Each of a drone's four foam control surfaces needs a lever that turns the push of a servo's rod into rotation, which makes 12,000 a year. It is glued to a flat seat on the surface's underside; measured from the point of that seat right below the hinge line, the rod's ball link, on an M2 stud, must attach 14 mm further down, and the base has to stay more than 3.8 mm behind the hinge line. The ball's centre stands 4 mm to one side of the lever, and a stalled servo gives 0.2 N m on a 12 mm arm, so the rod can push or pull with 17 N.

Soft foam holds this lever, so the base must spread the load while the blade stays slim. I mould both as one piece in PA6-GF30, parted in the middle of the blade.

The blade is 2 mm thick and slants forward from the base, which brings its eye right under the hinge line; equal servo strokes then move the surface about equally both ways. The eye is 6 mm across with a 2.1 mm hole for the M2 stud. Where the blade meets the base it is 11 mm wide: 17 × 12.7 = 216 N mm gives about 5 MPa. The ball's offset twists it by 17 × 4 = 68 N mm, which 2 mm of glass-filled nylon takes easily.

The base is 17 × 10 mm and 1.3 mm thick, and starts 4 mm behind the hinge line. A tang 8 mm long stands 2.5 mm up into the foam, so that the glue joint is loaded in shear as well as in peel.

CAD program (CadQuery, mm):

```python
"""Horn. The origin lies in the seat, under the hinge line."""

import cadquery as cq

HORN_DROP = 14
HORN_T = 2

profile = (
    cq.Sketch()
    .polygon(
        [
            (-17, 2.5),
            (-17, -1),
            (-2.1, -HORN_DROP - 2.1),
            (2.4, -HORN_DROP + 1.8),
            (-6, -1),
            (-9, -1),
            (-9, 2.5),
            (-17, 2.5),
        ]
    )
    .push([(0, -HORN_DROP)])
    .circle(3)
    .circle(1.05, mode="s")
    .clean()
)

horn = cq.Workplane("XZ").placeSketch(profile).extrude(HORN_T / 2, both=True)
horn = horn.union(
    cq.Workplane("XZ")
    .center(-12.5, -0.65)
    .rect(17, 1.3)
    .extrude(5, both=True, taper=0.6)
)

result = horn
```
